We need a replaceable valve seat for a water regulator, 20,000 a year. Take its underside as Z 0.

It stands on a shoulder in a brass body, round a 5 mm throat. The pocket is 7.6 mm across, but only 7.4 mm for the lowest 0.5 mm. The seat is pushed in by hand from above, and an O-ring of 6 mm bore and 1 mm cord must stop water creeping round it.

A piston with a 90° cone, 6.3 mm at its rim, closes on it from above. They must seal on a circle of 5.8 mm at Z 4.5, because that circle sets the opening pressure. The spring presses the cone down with up to 330 N. When it lifts, up to 15 L/min of water at 86 bar and 80 °C jets through the gap and down the middle.

At 86 bar the water leaves the gap at about 131 m/s, which would wear an edge of the body's brass, so the seat is stainless steel 304. It is turned from bar and passivated. The edge, hole and outside are cut in one holding, so the sealing circle runs true to the pocket.

The mouth is a 60° cone. Being steeper than the piston's 90°, it leaves contact only on the upper edge, exactly 5.8 mm across. The hole below is 4.4 mm.

The outside is 7.57 mm, a hand push fit. The groove floor is 6 mm, so the 1 mm cord is squeezed into 0.8 mm, or 20%. That also leaves 0.8 mm of wall between groove and hole. The groove lies from Z 1.5 to 3, just below the start of the mouth, where the wall is still full.

A tapered nose, 0.3 mm in over 1 mm, clears the narrower foot of the pocket and leads the seat in.

CAD program (OpenSCAD, mm):

```openscad
// Seat.

$fn = 96;

BREAK = 0.2;
POCKET_D = 7.6;
SEAT_D = POCKET_D - 0.03;  // a push fit: its ring grips, spring and pressure keep it on the shoulder
SEAT_H = 4.5;
SEAT_HOLE = 4.4;
SEAT_EDGE = 5.8;
SEAT_CONE = 60;  // steeper than the piston's cone, which so seals on the upper edge
SEAT_GROOVE_D = 6;  // 20% of squeeze
SEAT_GROOVE_Z = 1.5;
SEAT_GROOVE_W = 1.5;
NOSE = 0.3;  // clears the foot of the pocket
NOSE_L = 1;

// Length of a cone of that included angle between two diameters.
function rise(d0, d1, angle) = (d1 - d0) / 2 / tan(angle / 2);

module seat() {
    rotate_extrude()
        polygon([
            [SEAT_HOLE / 2, 0],
            [SEAT_D / 2 - NOSE, 0],
            [SEAT_D / 2, NOSE_L],
            [SEAT_D / 2, SEAT_GROOVE_Z],
            [SEAT_GROOVE_D / 2, SEAT_GROOVE_Z],
            [SEAT_GROOVE_D / 2, SEAT_GROOVE_Z + SEAT_GROOVE_W],
            [SEAT_D / 2, SEAT_GROOVE_Z + SEAT_GROOVE_W],
            [SEAT_D / 2, SEAT_H - BREAK],
            [SEAT_D / 2 - BREAK, SEAT_H],
            [SEAT_EDGE / 2, SEAT_H],
            [SEAT_HOLE / 2, SEAT_H - rise(SEAT_HOLE, SEAT_EDGE, SEAT_CONE)],
        ]);
}

seat();
```
